A gas distributor plate of 316L has two comb-shaped sets of open channels in its back, one for each of two gases that must not meet before they leave the plate. This part closes one comb for good; turned half round, it closes the other. Four plates a line make 480 a year.

Positions in mm from the plate's centre, along the channels' middles, which are 12 wide with round ends:

- **Gallery:** y = 184, from x = −190 to 280.
- **Spur to the inlet:** x = 280, from y = 184 to 220.
- **Branches:** x = −190, −38, 114 and 266, from y = 184 down to −91.

Springs of 26 mm diameter stand on the same face at (±240, ±216).

The plate works in vacuum near a chamber at up to 300 °C. The gases are trimethylaluminium and ozone or water vapour, at low pressure, so the load is negligible.

Keeping the two gases apart decides the shape. One sheet over the whole plate would cover both combs, and a flaw in a joint could let the gases meet underneath. So each comb gets a lid of its own, with a weld all round it. Between neighbouring branches of the two combs 76 − 22 = 54 mm of the plate stays bare, and a leak goes out into the vacuum first.

The lid follows the channels at a width of 22 mm. That covers the 12 mm channel with 5 mm to spare on each side for seat and weld, and it passes the nearest spring with 8 mm of clearance.

It's 2 mm thick, as there's hardly any pressure to hold. 316L matches the plate, so both grow alike when hot, and it stands up to the gases. The outline is laser cut from flat sheet. Since the combs are the same after half a turn, one lid serves both.

The part in build123d (millimetres):

```python
"""Shower lid."""

import functools
from build123d import *

UP = (0, 0, 1)


def spaced(count, pitch):
    return [(k - (count - 1) / 2) * pitch for k in range(count)]


GAS_INLETS = [(280, 220), (-280, -220)]
SHOWER_LID = 2
SHOWER_RUNS = spaced(8, 76)
SHOWER_GALLERY = 184
SHOWER_BRANCH = 275
LID_WIDTH = 22
SS316 = "stainless steel 316L"
STAINLESS = "stainless steel"
PIECES = {}


def listed(entry):
    def mark(make):
        make = functools.cache(make)
        folder = make.__name__.removeprefix("make_")
        make.piece = folder.replace("_", " ").capitalize()
        PIECES[make.piece] = entry if "bought" in entry else {"folder": folder, **entry}
        return make
    return mark


def made(material, finish, **more):
    return listed({"material": material, "finish": finish, **more})


def shower_channels():
    """The start and the run of one comb's gallery, of its spur to the inlet, and of its branches."""
    x, y = GAS_INLETS[0]
    return [(SHOWER_RUNS[1], SHOWER_GALLERY, x - SHOWER_RUNS[1], 0), (x, SHOWER_GALLERY, 0, y - SHOWER_GALLERY),
            *((run, SHOWER_GALLERY - SHOWER_BRANCH, 0, SHOWER_BRANCH) for run in SHOWER_RUNS[1::2])]


def shower_comb(width):
    with BuildSketch() as comb:
        for x, y, dx, dy in shower_channels():
            with Locations((x + dx / 2, y + dy / 2)):
                SlotCenterToCenter(dx + dy, width, 90 if dy else 0)
    return comb.face()


@made(SS316, STAINLESS)
def make_shower_lid():
    with BuildPart() as lid:  # one for each comb, seal-welded all round
        extrude(shower_comb(LID_WIDTH), SHOWER_LID, dir=UP)
    return lid.part


result = make_shower_lid()
```
